Survey equipment is bolted to the deck of an airfield vehicle with M8 screws, in two parallel rows. This part provides one row; 40 are made a year. Measured from the vehicle's middle, threads are wanted every 100 mm out to 1,200 mm both ways. The part lies on 3 mm deck sheet above a frame tube that has M6 threads at 250, 750 and 1,150 mm either way. The deck ends at 1,282 mm, and a lift-out panel begins 17 mm inboard of the row. The equipment weighs 80 kg in all; assume that one fixing may be pulled upwards with the full 800 N. Modules are swapped often, in rain and de-icing fluid.

The pull matters most midway between frame screws, which are up to 500 mm apart. As a simple beam, 800 N there gives 100 N·m. A 30 x 20 mm bar, less an 8 mm hole, has 1,467 mm³, so the stress is 68 MPa, comfortable for 6063-T6.

The bar is sawn to 2,460 mm and has 25 M8 holes tapped right through. Its 20 mm of height gives two and a half diameters of thread. Six countersunk 6.6 mm holes hold it to the frame. They fall halfway between the threads, and their heads sit flush, so modules lie flat. At 30 mm wide, it stays 2 mm clear of the lift-out panel. The alloy resists salt well enough to stay bare. Aluminium threads do wear with frequent swaps, and a worn rail can be unscrewed and replaced.

CAD program (build123d, mm):

```python
"""Deck rail."""

from build123d import *

DECK_RAIL, DECK_RAIL_END, DECK_PITCH = (30, 20), 1230, 100
DECK_RAIL_SCREW_Y = (-1150, -750, -250, 250, 750, 1150)
Z = Vector(0, 0, 1)
CUT = Mode.SUBTRACT


def span(size, middle=0):
    return middle - size / 2, middle + size / 2


def holes(d, starts, way, depth):
    with Locations(*[Plane(start, z_dir=way) for start in starts]):
        Cylinder(d / 2, depth, align=(Align.CENTER, Align.CENTER, Align.MIN), mode=CUT)


def outline(plane, points, radius=0):
    """A polygon on a plane, with its corners rounded."""
    turn = sum(a[0] * b[1] - a[1] * b[0] for a, b in zip(points, [*points[1:], points[0]]))
    with BuildSketch(plane) as sketch:
        Polygon(*(points if turn > 0 else points[::-1]), align=None)
        if radius:
            fillet(sketch.vertices(), radius)
    return sketch.sketch


def rounded(plane, x, y, radius):
    return outline(plane, [(x[0], y[0]), (x[1], y[0]), (x[1], y[1]), (x[0], y[1])], radius)


w, h = DECK_RAIL
with BuildPart() as part:
    extrude(rounded(Plane.XZ, span(w), span(h), 2), DECK_RAIL_END, both=True)
    count = DECK_RAIL_END // DECK_PITCH
    holes(8, [(0, DECK_PITCH * k, h / 2) for k in range(-count, count + 1)], -Z, h)  # M8 for deck modules
    with Locations(*[(0, y, h / 2) for y in DECK_RAIL_SCREW_Y]):
        CounterSinkHole(3.3, 6.72, h, 90)

result = part.part
```
